- Holds two chain wheels apart on a track hub, and passes the drive torque from one to the other.
- Datum: the hub's axis. The wheels' facing sides are 12 mm apart.
- Both wheels sit on a hub spigot of 73.96 mm diameter, which runs on through the gap.
- Four M5 screws on an 85 mm circle run through both wheels into the hub.
- Torque: 42 N m at peak, in both directions.
- The chain on one wheel overhangs the gap; its plates come down to 53 mm radius.
- Dust and sand.
- 4 a year.

The torque should pass by friction between clamped faces, not by the screws in shear. At 42.5 mm radius, 42 N m is 988 N; with a friction of 0.15 that needs 6.6 kN, or 1.65 kN a screw, which is easy for M5.

So the part is a plain ring with two flat, parallel faces. It is turned from 6061 bar, with the four 5.5 mm holes drilled in a jig. The length is the 12 mm gap. The bore is 74 mm, a close sliding fit on the spigot, with a 0.5 mm lead-in at each end.

An outside diameter of 95 mm leaves 2.25 mm of metal outside the screw holes, and stays about 6 mm inside the chain's plates.

The model, in CadQuery:

```python
"""Spacer ring."""

import cadquery as cq

CLEAR = {3: 3.4, 4: 4.5, 5: 5.5, 6: 6.6, 8: 9.0}
LEAD_IN = 0.5
HUB_SPIGOT = 74
HUB_FLANGE_D = 95
HUB_PCD = 85
RING_L = 12

SPROCKET_SCREWS = 4

result = (
    cq.Workplane("XY")
    .circle(HUB_FLANGE_D / 2)
    .circle(HUB_SPIGOT / 2)
    .extrude(RING_L)
    .faces("<Z or >Z")
    .edges()
    .chamfer(LEAD_IN)
    .faces(">Z")
    .workplane(origin=(0, 0, RING_L))
    .polarArray(HUB_PCD / 2, 0, 360, SPROCKET_SCREWS)
    .hole(CLEAR[5])
)
```
